A tracked robot kit carries its electronics, cells and front sensor on one level bar running fore and aft. Measured from the bar's front end and its centreline, a front plate is held by two M4 screws that enter the end face 8 mm either side of centre, 6 mm deep. A tray on top is held by M4 through screws at 40 mm, 8 mm to one side, and at 88 mm, 8 mm to the other. A cross member below begins at 116 mm and takes two M4 x 22 screws at 120 mm, 8 mm either side; they also pass its 8 mm and a 5 mm nut. A hand may press with 50 N at 35 mm. Owners rebuild the kit indoors, so the bar needs further M4 holes on a 16 mm pitch and must take a screw anywhere along its top centreline. 20,000 are needed a year.

The M4 x 22 screws leave 9 mm for the bar, so I make it 8 mm high, 24 mm wide and 128 mm long. That puts the last holes 8 mm from the rear end.

The top slot and the end threads both run lengthwise, which suits an extrusion in 6063-T6. Two chambers with 1.1 mm walls flank a serrated slot that grips an M4 screw anywhere. Its crests lie 1.7 mm from its middle and its roots 2.1 mm. A screw's thread stands half a pitch higher on one side than on the other, so an M4 screw is about 3.6 mm across at any height. Between level ribs it would jam, as their crests leave only 3.4 mm. I therefore set the ribs of one flank 0.35 mm lower, so that each crest faces a root and the slot is 1.7 + 2.1 = 3.8 mm across. Roots at 2 mm would be too tight, since they are sharp and the thread's crests are blunt. Each rib still reaches 0.3 mm into the thread. Inside each chamber, two claws face each other and form a screw port. Only the front end is tapped, 7 mm deep. Two rows of eight 4.2 mm holes are drilled through.

The worst drilled section lies 12 mm ahead of the cross member, where the press gives 50 × 69 = 3,450 N mm. With a section modulus of about 103 mm³ there, the stress is about 33.5 MPa, far below yield.

CAD program (FreeCAD, mm):

```python
"""Spine beam. The origin is at its middle: the front end is at y = -64 and the top at z = 4."""

import FreeCAD as App
import Part
from FreeCAD import Vector

GRID = 8
HOLE = 4.2
M4, M4_CORE = 4, 3.3
BEAM_W, BEAM_T, BEAM_WALL, BEAM_EDGE = 24, 8, 1.1, 0.4
SPINE_L = 128
CHAMBER_IN = 3.2
CLAW_GAP, CLAW_W, CLAW_BACK, CLAW_STEM, PORT_DEPTH = 1.5, 4.1, (1.6, 2.3), 2.4, 7
SLOT_CREST, SLOT_ROOT, SLOT_PITCH, SLOT_RIBS = 3.4, 4.2, 0.7, 9


def polygon(points):
    return Part.Face(Part.makePolygon([Vector(x, y, 0) for x, y in points + points[:1]]))


def rounded_rectangle(width, height, radius, x=0):
    """A rectangle with round corners, centred at (x, 0)."""
    w, h = width - 2 * radius, height - 2 * radius
    return Part.makePlane(w, h, Vector(x - w / 2, -h / 2, 0)).makeOffset2D(radius)


def beam_section(port=M4_CORE):
    """The extruded section: 24 along x, 8 along y, the slot open to +y."""
    chamber_w = BEAM_W / 2 - BEAM_WALL - CHAMBER_IN
    top = BEAM_T / 2
    flanks = []
    for first in (-1, 0):  # the flanks' ribs stand half a pitch apart in height, like the two sides of a screw's thread
        ribs = [((SLOT_CREST if (k - first) % 2 else SLOT_ROOT) / 2, top - 0.5 - k * SLOT_PITCH / 2) for k in range(first, 2 * SLOT_RIBS)]
        flanks.append([(SLOT_ROOT / 2, top), *ribs])
    claw = [(CLAW_W / 2, CLAW_GAP / 2), (CLAW_W / 2, CLAW_BACK[0]), (CLAW_STEM / 2, CLAW_BACK[1]), (CLAW_STEM / 2, top - BEAM_WALL)]
    claw_face = polygon(claw + [(-x, y) for x, y in claw[::-1]])

    section = rounded_rectangle(BEAM_W, BEAM_T, BEAM_EDGE)
    for side in (-1, 1):
        chamber = rounded_rectangle(chamber_w, BEAM_T - 2 * BEAM_WALL, BEAM_EDGE, side * (CHAMBER_IN + chamber_w / 2))
        centre = Vector(side * GRID, 0, 0)
        for turn in (0, 180):
            chamber = chamber.cut(claw_face.rotated(Vector(0, 0, 0), Vector(0, 0, 1), turn).translated(centre))
        section = section.cut(chamber)
        section = section.cut(Part.Face(Part.Wire(Part.makeCircle(port / 2, centre))))
    section = section.cut(polygon([(-x, y) for x, y in flanks[0]] + flanks[1][::-1]))
    return section.Faces[0]


def beam_holes(length):
    return [(x, GRID + 2 * GRID * k - length / 2) for x in (-GRID, GRID) for k in range(length // (2 * GRID))]


length = SPINE_L
tapped_ends = [-1]

section = beam_section().rotated(Vector(0, 0, 0), Vector(1, 0, 0), 90)
part = section.translated(Vector(0, -length / 2, 0)).extrude(Vector(0, length, 0))

for x, y in beam_holes(length):
    part = part.cut(Part.makeCylinder(HOLE / 2, BEAM_T, Vector(x, y, -BEAM_T / 2)))
for end in tapped_ends:
    for x in (-GRID, GRID):
        part = part.cut(Part.makeCylinder(M4 / 2, 2 * PORT_DEPTH, Vector(x, end * length / 2 - PORT_DEPTH, 0), Vector(0, 1, 0)))

result = part.removeSplitter()
Part.show(result)
```
